A servo motor turns a robot's forearm through a spur gear pair, followed by a reducer. This part is the gear on the motor's shaft. Datum: the motor's mounting face.

- Mating wheel: 62 teeth, module 1, 20° pressure angle, hardened; centre distance 54 mm. Its teeth lie 16 to 26 mm from the datum.
- Shaft: 11 mm, from a shoulder at 5 mm to its end at 30 mm. Key 4 × 4 × 14 mm, centred at 14 mm.
- The motor is fitted with the gear already on, through a 50 mm hole.
- Peak torque 0.83 N·m, reversing; up to 4,800 rpm.
- Runs in grease, and must last without adjustment.
- Yearly need: 400.

Centre distance and wheel fix the tooth count: 2 × 54 − 62 = 46 teeth of module 1. The tip diameter is then 48 mm, and passes the 50 mm hole.

The tooth load is light, 0.83 / 0.023 = 36 N, but the pair reverses constantly at high speed, so wear decides. The gear is hobbed from 16MnCr5 and case-hardened; the bore and seating face are ground afterwards. The flanks stay as hardened, so each tooth is cut 0.08 mm thin to allow for movement in the quench.

The teeth are 11 mm wide, 1 mm more than the wheel's. Behind them a 24 mm hub, 10 mm long, reaches back to the shaft's shoulder. A broached keyway carries the torque, and an M4 set screw over the key holds the gear against the shoulder.

The model, in CadQuery:

```python
"""J4 pinion. z = 0 is the back of its hub, on the shaft's shoulder, 5 mm from the motor's mounting face; z points to the shaft's end."""

import math
import cadquery as cq

LEAD = 0.5  # chamfer at the mouth of every seat
KEY_SIZE, KEY_SUNK = 4, 2.5  # DIN 6885 A
SHAFT = 11
J4_MODULE = 1
J4_PINION = 46


def keyway(size, sunk, bore, z0, z1):
    depth = bore / 2 + size - sunk + 0.3
    return cq.Workplane("XY", origin=(0, 0, z0)).box(depth, size, z1 - z0, centered=(False, True, False))


BACKLASH = 0.08


def involute_teeth(module, count, z0, z1):
    """The gaps of a 20 degree spur gear, to be cut from the blank."""
    pitch, pressure = module * count / 2, math.radians(20)
    base, root, tip = pitch * math.cos(pressure), pitch - 1.25 * module, pitch + module + 0.1
    involute = lambda r: math.tan(math.acos(base / r)) - math.acos(base / r)
    half = lambda r: (math.pi * module / 2 - BACKLASH) / (2 * pitch) + involute(pitch) - involute(r)
    at = lambda r, angle: (r * math.cos(angle), r * math.sin(angle))
    middle = (root + tip) / 2
    gaps = cq.Workplane("XY", origin=(0, 0, z0)).circle(tip + 2)
    for k in range(count):
        mid = 2 * math.pi * k / count
        start = at(root, mid - half(root))
        gaps = gaps.lineTo(*start) if k else gaps.moveTo(*start)
        gaps = (
            gaps.threePointArc(at(middle, mid - half(middle)), at(tip, mid - half(tip)))
            .lineTo(*at(tip, mid + half(tip)))
            .threePointArc(at(middle, mid + half(middle)), at(root, mid + half(root)))
        )
    return gaps.close().extrude(z1 - z0)


def set_screw_hole(z):
    """Over the key of the motor's shaft; the key carries the torque, and the screw keeps the hub against the shaft's shoulder."""
    return cq.Workplane("YZ", origin=(0, 0, z)).circle(4 / 2).extrude(MOTOR_HUB_D)


MOTOR_HUB_D = 24
hub, rim, bore = MOTOR_HUB_D / 2, J4_MODULE * (J4_PINION + 2) / 2, SHAFT / 2
profile = [
    (bore + LEAD, 0),
    (hub - LEAD, 0),
    (hub, LEAD),
    (hub, 10),
    (rim - LEAD, 10),
    (rim, 10 + LEAD),
    (rim, 21 - LEAD),
    (rim - LEAD, 21),
    (bore + LEAD, 21),
    (bore, 21 - LEAD),
    (bore, LEAD),
]

result = (
    cq.Workplane("XZ")
    .polyline(profile)
    .close()
    .revolve(360, (0, 0), (0, 1))
    .cut(keyway(KEY_SIZE, KEY_SUNK, SHAFT, 0, 21))
    .cut(set_screw_hole(5))
    .cut(involute_teeth(J4_MODULE, J4_PINION, 10, 21))
)
```
